Design the lower member of a folding prop that locks a table's leg frame to its top. All positions are from the lower pin's axis.

1. The lower pin is an M8 bolt. The knee pin is an 8 mm rivet, 210 mm away.
2. The upper member is a flat strip 20 mm wide and 4 mm thick, with 230 mm between its pins. It turns on the knee pin, with a 6 mm gap between the two members' faces.
3. When open, the prop must come to rest 8 degrees past straight, on a stop that belongs to this part.
4. When folded, the upper member swings back alongside this one, so that path must be free.
5. The open prop carries a push of up to 1.3 kN between its end pins.

Used indoors. We need 20,000 a year.

At 8 degrees past straight, the knee lies 15 mm off the line of thrust. The push therefore bends the part with about 20 N·m, which the stop must return.

I press it from 4 mm S235 sheet. The member is 20 mm wide, but its flat blank is about 40 mm wide at the tab. At the knee's 8.2 mm hole, edgewise bending and thrust add up to about 110 MPa. The strip runs on past the knee and carries a bent-up tab, so the stop needs no weld and stays out of the folding path. The tab meets the upper strip 58 mm beyond the knee, where the force is down to about 345 N.

Its inner face is 18.25 mm off the centreline, which sets the 8 degrees. The 6 mm bend ends level with the upper strip's near face, so the strip meets flat metal. The tab is 16 mm high and covers the strip's full thickness with 2 mm over.

The weak direction is sideways: the strips lie 10 mm apart, and that 13 N·m could make one yield. It needs a test at full load.

CAD program (CadQuery, mm):

```python
"""Lower stay."""

from math import cos, radians, tan
import cadquery as cq

STAY_W = 20
STAY_R = 6
STAY_TIP = 13
LOWER_STAY = 210
OVER = 8
STAY_T = 4
KNEE_GAP = 6
STAY_HOLE = 8.2
TAB_REACH = 58
STAY_TAB = (LOWER_STAY + TAB_REACH - 18, LOWER_STAY + TAB_REACH, STAY_W / 2 / cos(radians(OVER)) + TAB_REACH * tan(radians(OVER)),
            2 * STAY_T + KNEE_GAP + 2, STAY_T, 1.5 * STAY_T)
STAY_END = STAY_TAB[1] + STAY_R + 3


def tab(start, end, inner, height, t, radius):
    """Tab bent up from the -y edge of a flat piece."""
    return (
        cq.Workplane("YZ")
        .workplane(offset=start)
        .moveTo(radius - inner + 3, 0)
        .lineTo(radius - inner + 3, t)
        .lineTo(radius - inner, t)
        .tangentArcPoint((-inner, t + radius), relative=False)
        .lineTo(-inner, height)
        .lineTo(-inner - t, height)
        .lineTo(-inner - t, t + radius)
        .tangentArcPoint((radius - inner, 0), relative=False)
        .close()
        .extrude(end - start)
        .edges("|Y and >Z")
        .fillet(2)
    )


stay = (
    cq.Workplane("XY")
    .moveTo((STAY_END - STAY_TIP) / 2, 0)
    .rect(STAY_END + STAY_TIP, STAY_W)
    .extrude(STAY_T)
    .edges("|Z")
    .fillet(STAY_R)
    .faces(">Z")
    .workplane(origin=(0, 0, 0))
    .pushPoints([(0, 0), (LOWER_STAY, 0)])
    .hole(STAY_HOLE)
    .union(tab(*STAY_TAB))
)

result = stay
```
